This is the middle section of a small servo's case, carrying motor, sensor and gear axes. Origin: middle of the servo's base, z up, x toward the output. Sizes in mm.

1. Top case: 40 × 20 outline at z 25.5, inner walls 38 × 18. Cover: meets at z 5.
2. Four 2 mm screws pass at (±17.6, ±7.6).
3. Motor at x -10: 17 mm can, face z 22.4, 5 mm boss, M1.6 screws at y ±5.5, 3.8 mm pinion up to z 27.6.
4. 2 mm gear pins: x -1, foot z 23.2, gear face z 25.8, removable; x -10, foot z 28.7, gear face z 30.8, fixed, inside a hollow gear of 7.4 bore.
5. A 15.4 mm wheel turns on the first pin, z 25.9 to 26.9.
6. Bearing, 6 mm bore: x 10, z 27.4 to 30.4, 147 N sideways. Below it, an 11 mm potentiometer, ears z 18.9, screws y ±7.1, 3 mm shaft.
7. Board: x -0.2 to 18.8, 17.4 wide, but 10.6 past x 15.2; top face z 10.5.
8. Lead window 5.6 × 3 in the end wall at the output, centred on the lower seam.
9. Axes within 0.12, the first pin's within 0.1; 60,000 a year.

The gear axes have to sit true to each other, so deck and walls are one injection moulding in PA6-GF30. Walls are 0.85 mm at the lower rim and grow to about 1.2 mm at the deck, which is 1.3 mm thick, and 2 mm under the bearing.

The bearing sits on a 5.99 mm post, bored 3.3 mm for the potentiometer's shaft. At the post's foot 147 N × 3.4 mm gives about 18 MPa, which the filled nylon carries. The shoulder has a flat, which clears the 15.4 mm wheel by about 0.2 mm.

The second pin stands right above the motor pinion. A 6.8 mm tower goes round the pinion, open toward the wheel, with a 0.9 mm roof and a pin boss on top. It leaves 0.3 mm inside the hollow gear. The bore that centres the motor's boss runs on up into it, so one core forms both.

The fixed pin's socket is 1.98 mm for a press; the other is 2 mm, so that pin lifts out. Lips 0.8 mm high locate the top case. The long screw holes taper from both ends, for cores that meet in the middle.

CAD program (CadQuery, mm):

```python
"""Middle case. Walls and gear deck in one, open below."""

import math
import cadquery as cq

LENGTH = 40
WIDTH = 20
CORNER_R = 1.3
COVER_SEAM, GEAR_SEAM = 5, 25.5
SEAM_BREAK = 0.15
DRAFT = 0.5
RIB = 0.85  # ribs, lips and the wall of the motor pocket
FIT, PILOT_FIT = 0.1, 0.05  # play a side in the mouldings, and in the bores that centre motor and potentiometer
ROOM_R = 0.35  # inside corners
OUTPUT_X = 10
# Module and count of teeth
MOTOR_PINION = (0.3, 10)
FIRST_WHEEL = (0.3, 50)
SECOND_PINION = (0.3, 12)
THIRD_WHEEL = (0.3, 48)
THIRD_PINION = (0.5, 11)
OUTPUT_WHEEL = (0.5, 33)
CENTRE_X = OUTPUT_X - OUTPUT_WHEEL[0] * (OUTPUT_WHEEL[1] + THIRD_PINION[1]) / 2
SECOND_X = CENTRE_X - THIRD_WHEEL[0] * (THIRD_WHEEL[1] + SECOND_PINION[1]) / 2
MOTOR_X = CENTRE_X - FIRST_WHEEL[0] * (FIRST_WHEEL[1] + MOTOR_PINION[1]) / 2
PIN_D = 2
SECOND_SOCKET = 1.98  # the second pin stays in the tower; the centre pin's socket is at size, so that it lifts out to free the first gear
THRUST = 0.1  # a spigot stands this proud of its wheel
EDGE_BREAK = 0.1
HAT_H = 5
HAT_TOP = 1.5
FIRST_Z = 25.8
SECOND_Z = 27.4
OUTPUT_Z = 27.4
SECOND_SPIGOT = HAT_TOP + THRUST
SECOND_PINION_Z = SECOND_Z + HAT_H - SECOND_SPIGOT
CENTRE_PIN_Z = 23.2
SECOND_PIN_Z = 28.7
BEARING_BORE = 6
BEARING_W = 3
RING_RELIEF = 0.2
SLIP = 0.01  # the inner rings slide on the shaft and on the post, so nothing is pressed through the balls
COUPLER_Z = OUTPUT_Z + BEARING_W
TOP_WALL = 1
PAD_DRAFT = 2.5
PIN_BOSS_D = 4.2
TOP_PILLAR_R = 1.7
SCREW_X, SCREW_Y = 17.6, 7.6
SCREW_HOLE = 2.2
MIDDLE_WALL, DECK, PILLAR_R = 0.85, 1.3, 2.05
LIP_H = 0.8
TOWER_D, TOWER_FACE, TOWER_CEILING, TOWER_ROOF = 6.8, 1.1, 27.9, 0.9
POST_D, POST_FLAT, POST_BORE, POST_DECK = 6.8, 3.05, 3.3, 2
PARTITION_Z, PARTITION_X = 7, -5
LEDGE_XS, LEDGE_Y = (2, 14.6), 7.7
POT_SEAT_H, POT_BOSS_W = 2.7, 3.6
MOTOR_D = 17
MOTOR_Z = 22.4
MOTOR_BOSS_D = 5
MOTOR_SCREW_Y = 5.5
MOTOR_SCREW_HOLE = 1.8
POT_D = 11
POT_Z = 18.9
POT_SCREW_Y = 7.1
POT_PILOT_D = 1.35
POT_PILOT_DEEP = 4.8
BOARD_T = 1
BOARD_Z = 9.5
GROMMET_W, GROMMET_H, GROMMET_R = 5.6, 3, 0.8


def lean(height, angle=DRAFT):
    return height * math.tan(math.radians(angle))


def level(z, x=0):
    return cq.Workplane("XY", origin=(x, 0, z))


WAIST = lean(GEAR_SEAM - COVER_SEAM)  # the middle case narrows by this, a side, toward the cover
ROOM_X, ROOM_Y = LENGTH / 2 - WAIST - MIDDLE_WALL, WIDTH / 2 - WAIST - MIDDLE_WALL
DECK_Z = GEAR_SEAM - DECK
CORNERS = [(sx * SCREW_X, sy * SCREW_Y) for sx in (-1, 1) for sy in (-1, 1)]


def drafted_round(x, z, radius, height, angle=DRAFT, y=0):
    """A cone that starts at z and runs up or down, leaning in by angle, or out if that is negative."""
    tip = radius - lean(abs(height), angle)
    cone = cq.Solid.makeCone(radius, tip, abs(height), cq.Vector(x, y, z), cq.Vector(0, 0, math.copysign(1, height)))
    return cq.Workplane(obj=cone)


def drafted_block(x_min, x_max, width, z, height):
    """A block that starts at z and runs up or down, with its sides leaning in."""
    return level(z, (x_min + x_max) / 2).rect(x_max - x_min, width).extrude(height, taper=DRAFT)


def room_plan(half_x, half_y, pillar_r):
    """The room between four walls and four screw pillars."""
    side = 2 * pillar_r + 4
    return (
        cq.Sketch()
        .rect(2 * half_x, 2 * half_y)
        .push([(x + math.copysign(2, x), y + math.copysign(2, y)) for x, y in CORNERS])
        .rect(side, side, mode="s")
        .reset()
        .vertices("not (<X or >X or <Y or >Y)")
        .fillet(pillar_r)
        .reset()
        .vertices("<X or >X or <Y or >Y")
        .fillet(ROOM_R)
        .reset()
    )


def grommet_notch():
    """The window that the middle case and the cover leave between them in the output end wall."""
    return (
        cq.Workplane("XY")
        .box(2, GROMMET_W, GROMMET_H)
        .edges("|X")
        .fillet(GROMMET_R)
        .translate((LENGTH / 2 - 1, 0, COVER_SEAM))
    )


def pinion_well():
    """The bore that centres the motor's boss and runs on up into the tower, round the pinion."""
    return drafted_round(MOTOR_X, MOTOR_Z, MOTOR_BOSS_D / 2 + PILOT_FIT, TOWER_CEILING - MOTOR_Z)


seam_z = (GEAR_SEAM + COVER_SEAM) / 2
outline = cq.Sketch().rect(LENGTH, WIDTH).vertices().fillet(CORNER_R).reset()
case = (
    level(GEAR_SEAM)
    .placeSketch(outline)
    .extrude(COVER_SEAM - GEAR_SEAM, taper=DRAFT)
    .faces("<Z or >Z")
    .edges()
    .chamfer(SEAM_BREAK)
)

# Room for motor, potentiometer and board
room = level(COVER_SEAM).placeSketch(room_plan(ROOM_X, ROOM_Y, PILLAR_R)).extrude(DECK_Z - COVER_SEAM, taper=DRAFT)
case = case.cut(room)

# Curved wall of the motor pocket
height = PARTITION_Z - DECK_Z
grow = 2 * lean(-height)
pocket = (
    drafted_round(MOTOR_X, DECK_Z, MOTOR_D / 2 + FIT + RIB + grow, height)
    .intersect(drafted_block(PARTITION_X, OUTPUT_X, WIDTH, DECK_Z, height))
    .union(drafted_block(PARTITION_X, PARTITION_X + RIB + grow, WIDTH - MIDDLE_WALL, DECK_Z, height))
    .cut(drafted_round(MOTOR_X, DECK_Z, MOTOR_D / 2 + FIT, height, -DRAFT))
)
case = case.union(pocket)

# Seat for the motor's face, and the boss under the centre pin
height = MOTOR_Z - DECK_Z
boss_w = MOTOR_SCREW_HOLE + 2 * MIDDLE_WALL
case = (
    case.union(drafted_round(MOTOR_X, DECK_Z, MOTOR_BOSS_D / 2 + DECK, height))
    .union(level(DECK_Z, MOTOR_X).slot2D(2 * MOTOR_SCREW_Y + boss_w, boss_w, 90).extrude(height, taper=DRAFT))
    .union(drafted_round(CENTRE_X, DECK_Z, PIN_BOSS_D / 2, height))
)

# Seat and screw bosses for the potentiometer; the deck is thicker here, under the bearing's post
ceiling = GEAR_SEAM - POST_DECK
case = (
    case.union(level(DECK_Z, OUTPUT_X).circle(POT_D / 2 + PILOT_FIT + MIDDLE_WALL).extrude(-POT_SEAT_H))
    .union(
        drafted_block(
            OUTPUT_X - POT_BOSS_W / 2, OUTPUT_X + POT_BOSS_W / 2, WIDTH - MIDDLE_WALL, DECK_Z, POT_Z - DECK_Z
        )
    )
    .cut(drafted_round(OUTPUT_X, ceiling, POT_D / 2 + PILOT_FIT, POT_Z - ceiling, -DRAFT))
    .cut(
        level(POT_Z, OUTPUT_X)
        .pushPoints([(0, -POT_SCREW_Y), (0, POT_SCREW_Y)])
        .circle(POT_PILOT_D / 2)
        .extrude(POT_PILOT_DEEP)
    )
)

# Ledges that the board bears on
height = BOARD_Z + BOARD_T - DECK_Z
grow = lean(-height)
middle, reach = (LEDGE_Y + ROOM_Y + ROOM_R - grow) / 2, ROOM_Y + ROOM_R + grow - LEDGE_Y
ledges = (
    level(DECK_Z)
    .pushPoints([(x, side * middle) for x in LEDGE_XS for side in (-1, 1)])
    .rect(RIB + 2 * grow, reach)
    .extrude(height, taper=DRAFT)
)
run_on = PILLAR_R - ROOM_R
run_ons = (  # these run on into the pillars
    level(DECK_Z)
    .pushPoints([(LEDGE_XS[1] + run_on / 2, side * middle) for side in (-1, 1)])
    .rect(run_on, reach)
    .extrude(height, taper=DRAFT)
)
case = case.union(ledges).union(run_ons)

# Lips that locate the top case
lip_x, lip_y = (LENGTH - RIB) / 2 - TOP_WALL - FIT, (WIDTH - RIB) / 2 - TOP_WALL - FIT
side_lips = (
    level(GEAR_SEAM)
    .pushPoints([(0, -lip_y), (0, lip_y)])
    .slot2D(2 * (SCREW_X - TOP_PILLAR_R - FIT), RIB)
    .extrude(LIP_H, taper=PAD_DRAFT)
)
end_lips = (
    level(GEAR_SEAM)
    .pushPoints([(-lip_x, 0), (lip_x, 0)])
    .slot2D(2 * (SCREW_Y - TOP_PILLAR_R - FIT), RIB, 90)
    .extrude(LIP_H, taper=PAD_DRAFT)
)
case = case.union(side_lips).union(end_lips)

# Tower over the motor pinion, open toward the first wheel; it carries the second pin
height = TOWER_CEILING + TOWER_ROOF - GEAR_SEAM
face_x = MOTOR_X + TOWER_FACE
tower = drafted_round(MOTOR_X, GEAR_SEAM, TOWER_D / 2, height).intersect(
    drafted_block(face_x - 2 * TOWER_D, face_x, 2 * TOWER_D, GEAR_SEAM, height)
)
case = (
    case.union(tower)
    .cut(pinion_well())
    .union(drafted_round(SECOND_X, TOWER_CEILING, PIN_BOSS_D / 2, SECOND_PINION_Z - TOWER_CEILING))
)

# Thrust face for the first gear, and the two pin sockets
case = case.union(level(GEAR_SEAM, CENTRE_X).circle(PIN_BOSS_D / 2).extrude(FIRST_Z - GEAR_SEAM))
for x, d, floor, mouth in (
    (CENTRE_X, PIN_D, CENTRE_PIN_Z, FIRST_Z),
    (SECOND_X, SECOND_SOCKET, SECOND_PIN_Z, SECOND_PINION_Z),
):
    case = (
        case.copyWorkplane(level(mouth))
        .pushPoints([(x, 0)])
        .cskHole(d, PIN_D + 2 * EDGE_BREAK, 90, mouth - floor)
    )

# Post for the lower bearing, bored for the potentiometer's shaft; its shoulder has a flat to clear the first wheel
height = OUTPUT_Z - GEAR_SEAM
flat_x = OUTPUT_X - POST_FLAT
shoulder = drafted_round(OUTPUT_X, GEAR_SEAM, POST_D / 2, height).intersect(
    drafted_block(flat_x, flat_x + 2 * POST_D, 2 * POST_D, GEAR_SEAM, height)
)
post = (
    level(OUTPUT_Z, OUTPUT_X)
    .circle((BEARING_BORE - SLIP) / 2)
    .extrude(BEARING_W - RING_RELIEF)
    .faces(">Z")
    .edges()
    .chamfer(3 * EDGE_BREAK)
)
case = (
    case.union(shoulder)
    .union(post)
    .cut(drafted_round(OUTPUT_X, COUPLER_Z, POST_BORE / 2, ceiling - COUPLER_Z, -DRAFT))
)

# Screw holes; the long ones are cored from both ends
case = (
    case.copyWorkplane(level(GEAR_SEAM))
    .pushPoints([(MOTOR_X, side * MOTOR_SCREW_Y) for side in (-1, 1)])
    .hole(MOTOR_SCREW_HOLE, GEAR_SEAM - MOTOR_Z)
)
height = GEAR_SEAM - seam_z
for x, y in CORNERS:
    case = case.cut(drafted_round(x, seam_z, SCREW_HOLE / 2, height, -DRAFT, y))
    case = case.cut(drafted_round(x, seam_z, SCREW_HOLE / 2, -height, -DRAFT, y))
case = case.cut(grommet_notch())

result = case
```
